- Sliding ring in the mouth of a female flat-face coupler. With no hose in, it fills the mouth and holds the locking balls up; pushed back by the hose's nose, it opens the valve.
- Datum: coupling face, flush with the ring at rest; distances run back.
- Coupler body: mouth 24.6, opening to 25.7 at 8.5, where the ring must stop. Balls at 4.5.
- Fixed stem head in the middle: 15.92 across.
- Valve sleeve: 15.92 outside, with a 19.6 flange whose front is at 9.5. The ring must meet it after 7 of travel and push it on.
- Travel 17.5, ending on a fixed tube, 16 inside and 21.6 outside, whose front is at 32.
- Spring: 25 outside, 22 inside, seat at 10.5, 16 to 32 N.
- Mud and water reach the front.
- Make 4,000 yearly.

This ring works by where its shoulders are; its loads are only a hand's push. Turned C45 is strong enough. Blackening is not enough against mud and water: once its oil is washed off, a blackened ring rusts, and it can jam in gaps of only 0.1 mm a side. So the finish is zinc plating, 8 µm thick and passivated, which takes just 0.008 mm from each gap. The model below has the turned sizes, before plating.

The front is 24.4 across for 8.5 mm, so it reaches 4 mm behind the balls' centres and supports them fully. A 25.5 flange, 2 mm long, catches the body's step in front and takes the spring behind.

The 16.1 front bore closes round the stem's head and keeps coarse dirt out; water and fine silt still pass the gap of 0.08 mm a side that the plating leaves. Behind it the bore opens to 20, to swallow the valve sleeve's flange. The inner shoulder is at 2.5, so it meets that flange after exactly 7 mm.

A thin skirt, 21.6 by 20, centres the spring. It ends at 14.5 and lands on the fixed tube after 17.5 mm. Its wall is only 0.8, yet a 200 N push on its 52 mm² end gives just 4 MPa.

The part in build123d (millimetres):

```python
"""Ball ring. z runs forward along the axis; the coupling face, the brief's datum, is at z = 53.
Turned from C45, then zinc plated 0.008 thick and passivated; the sizes are those before plating."""

from build123d import *

BREAK = 0.3
INSERTION = 17.5
VALVE_D = 16
FEMALE_FACE = 53
RING_D = 24.4
BODY_BORE = 25.7
BODY_STEP = 44.5
RING_BORE, RING_FLOOR, RING_SEAT = 20, 50.5, 42.5
TUBE_D = 21.6
TUBE_FRONT = 21


def turned(*outline, mode=Mode.ADD, on=Plane.XY):
    """Revolves an outline of (diameter, z) corners about the plane's z; a third number chamfers that corner,
    or rounds it if negative."""
    with BuildSketch(Plane(on.origin, x_dir=on.x_dir, z_dir=-on.y_dir)) as section:
        Polygon(*[(d / 2, z) for d, z, *_ in outline], align=None)
        for d, z, size in (corner for corner in outline if len(corner) == 3):
            (chamfer if size > 0 else fillet)(section.vertices().sort_by_distance((d / 2, z, 0))[0], abs(size))
    revolve(section.sketch, Axis(on.origin, on.z_dir), mode=mode)


flange, back = BODY_BORE - 0.2, TUBE_FRONT + INSERTION
with BuildPart() as part:
    turned((VALVE_D + 0.1, FEMALE_FACE, 0.2), (RING_D, FEMALE_FACE, BREAK), (RING_D, BODY_STEP), (flange, BODY_STEP),
           (flange, RING_SEAT), (TUBE_D, RING_SEAT), (TUBE_D, back),
           (RING_BORE, back), (RING_BORE, RING_FLOOR), (VALVE_D + 0.1, RING_FLOOR, BREAK))

result = part.part
```
